Design the start button of a floor toy for three-year-olds, which will also be leaned on with a palm, up to 100 N. Heights are from the floor: the shell's hole is 26.5 mm across at its lower edge, z 62.5, where a flat ring about 29 mm across surrounds it, and the surface round the button lies at about z 66.5, in a recess of a crown at z 70. Below, on the same axis, is a tact switch with its plunger's top at z 52.0; it takes 1.6 N, makes at 0.7 mm and bottoms at 1.3 mm. Firm landings lie at z 49.2: two screw heads 12.2 mm to either side of the axis, and a gearbox roof that begins 5.5 mm behind it. We need 100,000 a year.

The switch bottoms at 1.3 mm and cannot carry 100 N, so the button needs its own stop between 0.7 and 1.3 mm. I give it a skirt, 26 mm across, that ends at z 50.2. After 1 mm it lands on both screw heads and on the gearbox roof, and the switch has already made.

A cross-shaped stem, 5 mm over its arms, reaches down to the plunger. A flange 29.4 mm across and 1.2 mm thick keeps the button under the shell. It floats 0.5 mm below its seat, so the shell never presses the button down on the switch. The top stands at z 68.2: proud of the recess for a finger, but below the crown, which meets a flat foot first.

It is one ABS moulding with 1.6 mm walls, parted under the flange and gated on the flange's edge, where the shell hides the mark.

CAD program (CadQuery, mm):

```python
"""Button. Its skirt is the stop that takes a heel or a knee off the switch."""

import math
import cadquery as cq

THIN = 1.6
RIB = 1.2
DRAFT, BORE_DRAFT = 1, 0.6  # upright walls lean so that they leave the mould
BUTTON_D = 26
BUTTON_TOP_Z = 68.2
BUTTON_SEAT_Z = 62.5
BUTTON_TRAVEL = 1
BUTTON_FLANGE_Z = BUTTON_SEAT_Z - 0.5 - RIB  # it floats 0.5 under its seat, so that it never holds the switch down
LID_Z = 49.2
SCREW_HEAD_H = 2.16
BOARD_TOP_Z = LID_Z - SCREW_HEAD_H  # the button lands on the board's two screws and on the gearbox's lid at once
TACT_H = 5


def lean(height, draft=DRAFT):
    return abs(height) * math.tan(math.radians(draft))


flange_z, foot = BUTTON_FLANGE_Z, LID_Z + BUTTON_TRAVEL
flange_top = flange_z + RIB
ceiling = BUTTON_TOP_Z - THIN
flange_r = (BUTTON_D + 3.4) / 2
cap_r = (BUTTON_D - 0.1) / 2
skirt_r = BUTTON_D / 2
bore_r = BUTTON_D / 2 - THIN

button = (
    cq.Workplane("XZ")
    .polyline([
        (0, ceiling),
        (bore_r, ceiling),
        (bore_r + lean(ceiling - foot, BORE_DRAFT), foot),
        (skirt_r, foot),
        (skirt_r + lean(flange_z - foot, BORE_DRAFT), flange_z),
        (flange_r, flange_z),
        (flange_r, flange_top),
        (cap_r + lean(BUTTON_TOP_Z - flange_top), flange_top),
        (cap_r, BUTTON_TOP_Z),
        (0, BUTTON_TOP_Z),
    ])
    .close()
    .revolve(360, (0, 0), (0, 1))
    .faces(">Z")
    .edges()
    .fillet(1)
)

for size in ((1.4, 5), (5, 1.4)):  # cross-shaped stem
    button = button.union(
        cq.Workplane("XY", origin=(0, 0, ceiling))
        .workplane(invert=True)
        .rect(*size)
        .extrude(ceiling - (BOARD_TOP_Z + TACT_H), taper=BORE_DRAFT)
    )

result = button
```
